A mecanum wheel is closed and driven by its inner half; this is the right-hand one. Measure from the axle and the wheel's midplane, z toward the car.

- Drive: a hexagon 7 mm across flats, corners R1.1, 11 long and tapering 0.6 degrees, enters from the car's side. Its shoulder bears at z 14.5. It brings up to 0.07 N m.
- Outer half: a round recess of radius 12.6 near its mouth and 12.4 at its floor, 7.7 deep. In it are two screw bosses, 4.6 across at radius 8.3, and, square to them, two keys 1.2 wide, from about radius 10.5 out to the recess's wall.
- Rollers: eight 2 mm pins, 28 long, already stand in the outer half, 23.2 from the axle at 45 degrees, leaning counterclockwise toward the car, as seen from the car. They cross the midplane evenly spaced, one in line with each boss and each key, and reach 13.7 beyond it, measured along the pin. Their free ends must all find their places in one closing movement. Each roller core is 24 long, and the rollers run at 29.5 mm radius.
- Screws: two 2 x 8 tapping screws into the bosses, and a 2 mm screw along the axle.

Make 10,000 a year, for rough hands and dry floors.

Closing the wheel is the hard part, because eight pin ends must enter at once. A spigot 4 mm long therefore finds the recess before the pins reach their seats, and its two 1.35 mm notches take the keys and set the angle. Only in the last 3 mm or so do the seats narrow round the pins. These are notches 2.1 mm wide, free on the pin, with funnels 0.7 mm wider each side.

The half is moulded in ABS with walls of about 1.8 mm, and its seats open toward the midplane. The web at the midplane has 2.3 mm clearance holes for all three screws.

A central boss, 10.8 mm across at its end, holds the drive socket. The socket is 7.12 mm across flats, for 0.12 mm of play, and has the hexagon's own taper and corner radius. It is 12.7 mm deep, so the hexagon stops on its shoulder and not on the floor. The floor's edge is rounded 0.9 mm against cracking, and the mouth is chamfered.

The model, in CadQuery:

```python
"""Inner hub right-hand."""

import math
import cadquery as cq

DRAFT = 1
ROOT_R = 0.5  # inside corners of mouldings
WHEEL_R = 29.5
ROLLERS = 8
ROLLER_ANGLE = 45
ROLLER_D = 12.6
ROLLER_CIRCLE = WHEEL_R - ROLLER_D / 2
CORE_L = 24
ROLLER_PIN_D = 2
ROLLER_PIN_L = 28
PIN_SEAT = ROLLER_PIN_L / 2 + 0.3  # from a roller's middle; the two seats take a pin that is 0.5 over its length
PIN_FREE = 0.1
PIN_FUNNEL = 0.7  # each side of a seat's mouth
ROLLER_PLAY = 0.2
HUB_HALF = 14.5
HUB_WALL = 1.8
RIM_DRAFT = 5
RECESS_R = 12.5
DRUM_R = 14.4
DISH_R = 19
DOME_DROP = 3.2
LOBE_Z = 5
LOBE_OUTLINE = [(24.2, -3), (24.2, 11), (29, 17), (29, 28)]  # radius, angle from a roller's middle
LOBE_BACK = 3.25
HUB_SCREW_R = 8.3
HUB_SPIGOT = 4  # it enters before the pins reach their seats
HUB_KEY_W, HUB_KEY_R, HUB_KEY_PLAY = 1.2, 10, 0.15  # two keys clock the halves
HUB_BOSS_D = 10.8
TAPPER_CLEAR = 2.3
COUPLING_D = 9.4
COUPLING_HEX = 7
HEX_CORNER_R = 1.1  # of the coupling's hexagon and of its socket
HEX_PLAY, HEX_LEAD_IN = 0.12, 0.35  # the socket's play across the flats, and the chamfer at its mouth


def polar(radius, angle):
    return radius * math.cos(math.radians(angle)), radius * math.sin(math.radians(angle))


def lean(height, angle=DRAFT):
    return height * math.tan(math.radians(angle))


def turned(*points):
    """A solid of revolution about z from its (radius, z) outline; a third number rounds that corner."""
    corners = [point[:2] for point in points]
    outline = cq.Sketch().polygon([*corners, corners[0]])
    for r, z, radius in (point for point in points if len(point) == 3):
        outline = outline.vertices(cq.selectors.NearestToPointSelector((r, z, 0))).fillet(radius).reset()
    return cq.Workplane("XZ").placeSketch(outline).revolve(360, (0, 0, 0), (0, 1, 0))


def on_roller(along, across, hand):
    """(y, z) of a point given along a roller's axis and across it; z is the wheel's axle."""
    y, z = polar(along, 90 - ROLLER_ANGLE)
    dy, dz = polar(across, -ROLLER_ANGLE)
    return hand * (y + dy), z + dz


def roller_prism(corners, start, length):
    """A prism that runs radially outward past the first roller."""
    return cq.Workplane("YZ", origin=(start, 0, 0)).polyline(corners).close().extrude(length)


def domed_ring():
    """The flange's round blank: domed outside, and rounded toward the lobes' tips inside."""
    start, reach, under = DISH_R - 0.5, WHEEL_R + 1, HUB_HALF - HUB_WALL
    return (
        cq.Workplane("XZ")
        .moveTo(DISH_R + 0.8, LOBE_Z + 3)
        .lineTo(start, under)
        .lineTo(start, HUB_HALF)
        .lineTo(DISH_R + 3.5, HUB_HALF)
        .tangentArcPoint((reach, HUB_HALF - DOME_DROP), relative=False)
        .lineTo(reach, LOBE_Z + 4)
        .threePointArc((DISH_R + 5.5, LOBE_Z + 0.3), (DISH_R + 0.8, LOBE_Z + 3))
        .close()
        .revolve(360, (0, 0, 0), (0, 1, 0))
    )


def hub_outline(hand):
    """The drafted eight-pointed star that bounds a hub half."""
    sections = []
    for z in (LOBE_Z, HUB_HALF + 1):
        corners = [polar(r - lean(z - LOBE_Z, RIM_DRAFT), hand * (a + k * 360 / ROLLERS)) for k in range(ROLLERS) for r, a in LOBE_OUTLINE]
        outline = cq.Sketch().polygon([*corners, corners[0]]).vertices().fillet(2.8).reset()
        sections.append(outline.moved(cq.Location((0, 0, z))))
    return cq.Workplane("XY").placeSketch(*sections).loft(ruled=True)


def lobe_dent(hand, back, side):
    """The fold behind a lobe: between the back of one roller's end wall and the back of the next one's side wall."""
    far = 30
    end = roller_prism([on_roller(*p, hand) for p in ((back, -far), (back, far), (far, far), (far, -far))], 0, 40)
    flank = roller_prism([on_roller(*p, hand) for p in ((-far, side), (far, side), (far, -far), (-far, -far))], 0, 40)
    dent = end.intersect(flank.rotate((0, 0, 0), (0, 0, 1), hand * 360 / ROLLERS))
    fold = cq.Vertex.makeVertex(*polar(WHEEL_R - 4, hand * 32), LOBE_Z)
    dent = dent.newObject([min(dent.edges().vals(), key=lambda edge: edge.distance(fold))]).fillet(2)
    return dent.intersect(turned((DISH_R - 1.2, HUB_HALF + 1), (DISH_R + 4.5, LOBE_Z + 2), (WHEEL_R + 2, LOBE_Z), (WHEEL_R + 2, HUB_HALF + 1)))


def pin_seat(hand, fit):
    """A notch for one end of a roller pin, open toward the wheel's middle: a floor, two cheeks and a funnel."""
    half, floor = (ROLLER_PIN_D + fit) / 2, (ROLLER_PIN_D + max(fit, 0)) / 2
    start, low = CORE_L / 2 - 1, LOBE_Z - 1
    mouth, toe = on_roller(start, -floor, hand), on_roller(PIN_SEAT, floor, hand)
    cheek = [(half, -floor), (half, 0.35), (half + PIN_FUNNEL, 1.9), (half + PIN_FUNNEL + lean(8, 2), 10)]
    along_pin = cq.Plane(origin=(ROLLER_CIRCLE, 0, 0), xDir=(hand, 0, 0), normal=(0, *on_roller(1, 0, hand)))
    seat = roller_prism(
        [mouth, (mouth[0] - hand * lean(mouth[1] - low), low), (toe[0] + hand * lean(toe[1] - low, 8), low), toe, on_roller(PIN_SEAT, -floor, hand)],
        ROLLER_CIRCLE - 3, 6)
    cheeks = cq.Workplane(along_pin).polyline([*cheek, *[(-x, across) for x, across in cheek[::-1]]]).close().extrude(ROLLER_PIN_L)
    return seat.intersect(cheeks)


def hub_rim(hand, pin_fit):
    """The flange outside the dish: eight folded lobes, each with the seat of one roller pin."""
    wall, side, far = CORE_L / 2 + ROLLER_PLAY, -ROLLER_D / 2 - 0.6, 30
    pocket = roller_prism([on_roller(*p, hand) for p in ((wall, side), (-far, side), (-far, 8), (wall, 8))], 8, far)
    pocket = pocket.edges(">Z").fillet(2.2)
    cutters = [pocket, pin_seat(hand, pin_fit), lobe_dent(hand, wall + LOBE_BACK, side - HUB_WALL)]
    around = [cutter.rotate((0, 0, 0), (0, 0, 1), k * 360 / ROLLERS).val() for k in range(ROLLERS) for cutter in cutters]
    rim = domed_ring().intersect(hub_outline(hand))
    return cq.Workplane(obj=rim.val().cut(*around)).clean()


def hub_keys(*flank):
    """Two prisms, square to the line of the hub screws, from the (half width, z) points of one flank."""
    return (
        cq.Workplane("XZ")
        .workplane(offset=HUB_KEY_R)
        .polyline([*flank, *[(-x, z) for x, z in flank[::-1]]])
        .close()
        .extrude(RECESS_R + 0.5 - HUB_KEY_R)
        .mirror("XZ", union=True)
    )


def drive_hexagon(flats, corner_r):
    corners = [polar(flats / 2 / math.cos(math.radians(30)), 60 * k) for k in range(6)]
    return cq.Sketch().polygon([*corners, corners[0]]).vertices().fillet(corner_r).reset()


def socket_edges(z):
    """Picks the edges of the coupling's socket at one height."""
    def chosen(edge):
        center = edge.Center()
        return abs(center.z - z) < 0.01 and TAPPER_CLEAR < math.hypot(center.x, center.y) < COUPLING_D / 2
    return chosen


hand = 1

socket, notch = HUB_HALF - HUB_WALL, (HUB_KEY_W + HUB_KEY_PLAY) / 2
hub = turned((TAPPER_CLEAR / 2, 0), (10.7, 0, ROOT_R), (10.8, -HUB_SPIGOT), (RECESS_R - 0.5, -HUB_SPIGOT), (RECESS_R - 0.1, 0.6 - HUB_SPIGOT), (RECESS_R, 0, ROOT_R), (DRUM_R, 0),
             (DRUM_R + lean(10.5), 10.5, 3 * ROOT_R), (DISH_R - 1, HUB_HALF - HUB_WALL), (DISH_R, HUB_HALF - HUB_WALL), (DISH_R, HUB_HALF), (DISH_R - 1, HUB_HALF),
             (RECESS_R + 0.3, HUB_HALF - 2), (RECESS_R, HUB_WALL, ROOT_R), (HUB_BOSS_D / 2 + lean(socket), HUB_WALL, ROOT_R), (HUB_BOSS_D / 2, HUB_HALF), (TAPPER_CLEAR / 2, HUB_HALF))
hub = hub.union(hub_rim(hand, PIN_FREE))
hub = hub.cut(hub_keys((notch + 0.7, -HUB_SPIGOT), (notch + lean(HUB_SPIGOT, 0.6), 1 - HUB_SPIGOT), (notch, 0)))

# the coupling's socket
flats, draft = COUPLING_HEX + HEX_PLAY, lean(socket, 0.6)
hub = hub.cut(
    cq.Workplane("XY", origin=(0, 0, HUB_HALF))
    .placeSketch(
        drive_hexagon(flats, HEX_CORNER_R),
        drive_hexagon(flats - 2 * draft, HEX_CORNER_R - draft).moved(cq.Location((0, 0, -socket))),
    )
    .loft(ruled=True)
)
hub = hub.edges().filter(socket_edges(HUB_WALL)).fillet(HUB_WALL / 2)
hub = hub.edges().filter(socket_edges(HUB_HALF)).chamfer(HEX_LEAD_IN)

hub = hub.cut(
    cq.Workplane("XY")
    .pushPoints([(HUB_SCREW_R, 0), (-HUB_SCREW_R, 0)])
    .circle(TAPPER_CLEAR / 2)
    .extrude(HUB_WALL)
)

result = hub
```
